- Middle shaft of a two-stage reducer: it takes torque from one gear wheel and drives the next.
- Datum: inner face of the first bearing, z = 0 along the shaft.
- Two bearings, bore 8 and 5 mm wide, with inner faces at z = 0 and z = 22.
- Input wheel: bore 8, hub from z = 0 to 11, with a keyway for a 3 x 3 x 10 round-ended key.
- Output wheel: 62 teeth, module 0.8, 20°, on an axis 31.6 mm away. Its teeth lie from z = 12.5 to 20.5.
- Torque 1.1 N m at peak, reversing.
- Runs in grease, in a closed case.
- 150 a year.

A 31.6 mm centre distance and 62 teeth leave 17 for this shaft, about the fewest that hob at 20° without undercut. Such a pinion is too small to key onto an 8 mm shaft, so I cut it into the shaft itself.

At 1.1 N m the teeth carry 1.097 / 0.0068 = 161 N, roughly 84 MPa at the root by Lewis. They reverse and wear, so I use 16MnCr5: turned, keyed, hobbed and case-hardened, with the journals ground afterwards.

The teeth run from z = 12 to 21 and overlap the mating wheel by 0.5 mm at each side. A 10.5 mm shoulder at z = 11 stops the input wheel's hub, and ends at 21.7, which leaves 0.3 mm of end play.

The keyway is 1.8 mm deep. Counting only the 6.2 mm core left beside it, torsion is 16 x 1,100 / (π x 6.2³) = 24 MPa. The ends are chamfered to enter the bearings.

The part in FreeCAD (millimetres):

```python
"""Layshaft. z = 0 at the front bearing's inner face."""

import math
import FreeCAD as App
import Part
from FreeCAD import Vector

END_PLAY = 0.3
MODULE = 0.8
PINION_TEETH = 17
BACKLASH = 0.06
GEAR_HUB = 11
GEAR_FACE = 8
KEY_L = 10
KEY_B = 3
KEY_FLOOR = 2.2
Z = Vector(0, 0, 1)


def turned(points):
    """Revolves an outline of corners (radius, z)."""
    corners = [Vector(r, 0, z) for r, z in points]
    return Part.Face(Part.makePolygon(corners + corners[:1])).revolve(Vector(), Z, 360)


def keyway(z, length=KEY_L):
    """The cutter of a DIN 6885 keyway in a shaft of 8."""
    box = Part.makeBox(KEY_B, KEY_B, length, Vector(KEY_FLOOR, -KEY_B / 2, z - length / 2))
    return box.makeFillet(0.49 * KEY_B, [e for e in box.Edges if e.BoundBox.XLength > KEY_B / 2])


def gear(teeth):
    """Involute teeth of 20 degrees, the first on +x."""
    pitch, pressure = MODULE * teeth / 2, math.radians(20)
    base, root, tip = pitch * math.cos(pressure), pitch - 1.25 * MODULE, pitch + MODULE

    def point(r, tooth, side):
        roll = math.acos(min(base / r, 1))
        half = (math.pi * MODULE / 2 - BACKLASH) / (2 * pitch) + math.tan(pressure) - pressure - math.tan(roll) + roll
        angle = 2 * math.pi * tooth / teeth + side * half
        return Vector(r * math.cos(angle), r * math.sin(angle), 0)

    def flank(tooth, side):
        """The edges of one side of a tooth, from the root out."""
        edges = []
        if base > root:
            edges.append(Part.makeLine(point(root, tooth, side), point(base, tooth, side)))
        edges.append(Part.Arc(*[point(r, tooth, side) for r in (max(base, root), pitch, tip)]).toShape())
        return edges

    edges = []
    for k in range(teeth):
        edges += flank(k, -1)
        edges.append(Part.makeLine(point(tip, k, -1), point(tip, k, 1)))
        edges += flank(k, 1)[::-1]
        edges.append(Part.makeLine(point(root, k, 1), point(root, k + 1, -1)))
    return Part.Face(Part.Wire(edges))


end = 2 * GEAR_HUB - END_PLAY
shaft = turned([(0, -5), (3.5, -5), (4, -4.5), (4, GEAR_HUB), (5.25, GEAR_HUB), (5.25, end), (4, end), (4, end + 4.5), (3.5, end + 5), (0, end + 5)])
pinion = gear(PINION_TEETH).translated(Z * (GEAR_HUB + 1)).extrude(Z * (GEAR_FACE + 1))
shaft = shaft.fuse(pinion).removeSplitter()
shaft = shaft.cut(keyway(GEAR_HUB / 2))

result = shaft
Part.show(result)
```
